- Fixed internal gear for both stages of a planetary gearbox, and the gearbox's outer wall. z = 0 is its rear face.
- Planets: two sets of three, 18 teeth, module 0.7, 20°, centres on a 25.2 mm circle, at z = 2.6 to 8.6 and 13.4 to 22.4. Their teeth are thinned by 0.04 mm; each mesh needs 0.08 mm of play.
- Planet carriers, 35 mm across, turn inside it.
- Housing pieces 56 mm across clamp it at z = 0 and z = 30. Each has a centring spigot 41.95 mm across and 2 mm high.
- Four M3 screws run through lengthways on a 48.5 mm circle, 90° apart.
- Worst load: 57 N at each mesh of the front set; about 4 N m passes to the housing.
- Greased for life. 1,500 a year.

Planets of 12.6 mm pitch diameter on a 25.2 mm circle need a ring of 37.8 mm, which is 54 teeth. Both sets use the same teeth, so one broach cuts them right through a turned 42CrMo4 blank.

Recesses 42 mm across and 2.1 deep at both ends take the spigots with 0.05 mm of play, and 0.1 mm stays free at their floors so that the outer faces clamp. They are wider than the 39.55 mm tooth roots, so the teeth end in the open.

The inner teeth are short, 0.8 of a module. That keeps their tips 0.3 mm off the planets' roots and leaves 0.8 mm round the carriers. The tooth spaces are widened by 0.04 mm to complete the play.

At 56 mm outside, the 3.4 mm screw holes have 2.8 mm of steel toward the tooth roots, 1.55 mm at the recesses and 2 mm outside.

The part in build123d (millimetres):

```python
"""Ring gear."""

import math
from build123d import *

BODY_D = 56
RING_L = 30
SEAM = 0.2  # chamfer where two housing pieces meet
RECESS_D, RECESS_H = 42, 2.1  # in both ends of the ring gear
SCREW_HOLE = 3.4
SCREW_CIRCLE = 48.5
FLUSH_ANGLES = (90, 270)
DEEP_ANGLES = (0, 180)
SCREW_ANGLES = sorted(FLUSH_ANGLES + DEEP_ANGLES)
MODULE = 0.7
SUN_Z = 18
PLANET_Z = 18
BACKLASH = 0.04
RING_Z = SUN_Z + 2 * PLANET_Z
RING_ADDENDUM = 0.8  # modules: inner teeth are short, to clear the planets' roots
UP = (Align.CENTER, Align.CENTER, Align.MIN)


def polar(r, angle):
    return r * math.cos(math.radians(angle)), r * math.sin(math.radians(angle))


def around(circle, angles, z=0):
    """Places on a circle, each with its x pointing outward."""
    return [Rot(0, 0, a) * Pos(circle / 2, 0, z) for a in angles]


def disc(d, z0, z1, mode=Mode.ADD):
    with Locations((0, 0, z0)):
        Cylinder(d / 2, z1 - z0, align=UP, mode=mode)


def rims(builder, *places):
    """The round edges at each (diameter, z)."""
    circles = builder.edges().filter_by(GeomType.CIRCLE)
    return [e for e in circles for d, z in places if abs(2 * e.radius - d) < 0.001 and (e.arc_center - Vector(0, 0, z)).length < 0.001]


def gear_outline(teeth, addendum=1, dedendum=1.25, thinner=BACKLASH, turn=0):
    """Involute teeth; the first stands at the angle turn."""
    pitch, pressure = MODULE * teeth / 2, math.radians(20)
    base, root, tip = pitch * math.cos(pressure), pitch - dedendum * MODULE, pitch + addendum * MODULE
    involute = lambda a: math.tan(a) - a
    half = lambda r: math.degrees((math.pi * MODULE / 2 - thinner) / (2 * pitch) + involute(pressure) - involute(math.acos(base / r)))
    foot, step = max(base, root), 360 / teeth
    radii = [foot + (tip - foot) * i / 4 for i in range(5)]
    with BuildSketch() as outline:
        with BuildLine():
            for a in (turn + step * i for i in range(teeth)):
                for side in (-1, 1):
                    Spline([polar(r, a + side * half(r)) for r in radii])
                    if root < foot:
                        Line(polar(root, a + side * half(foot)), polar(foot, a + side * half(foot)))
                CenterArc((0, 0), tip, a - half(tip), 2 * half(tip))
                CenterArc((0, 0), root, a + half(foot), step - 2 * half(foot))
        make_face()
    return outline.sketch


def ring_hole():
    return gear_outline(RING_Z, 1.25, RING_ADDENDUM, -BACKLASH, 180 / RING_Z)


with BuildPart() as ring:
    disc(BODY_D, 0, RING_L)
    disc(RECESS_D, 0, RECESS_H, Mode.SUBTRACT)
    disc(RECESS_D, RING_L - RECESS_H, RING_L, Mode.SUBTRACT)
    chamfer(rims(ring, *[(d, z) for d in (BODY_D, RECESS_D) for z in (0, RING_L)]), SEAM)
    extrude(ring_hole(), RING_L, dir=(0, 0, 1), mode=Mode.SUBTRACT)
    with Locations(around(SCREW_CIRCLE, SCREW_ANGLES)):
        Hole(SCREW_HOLE / 2)

result = ring.part
```
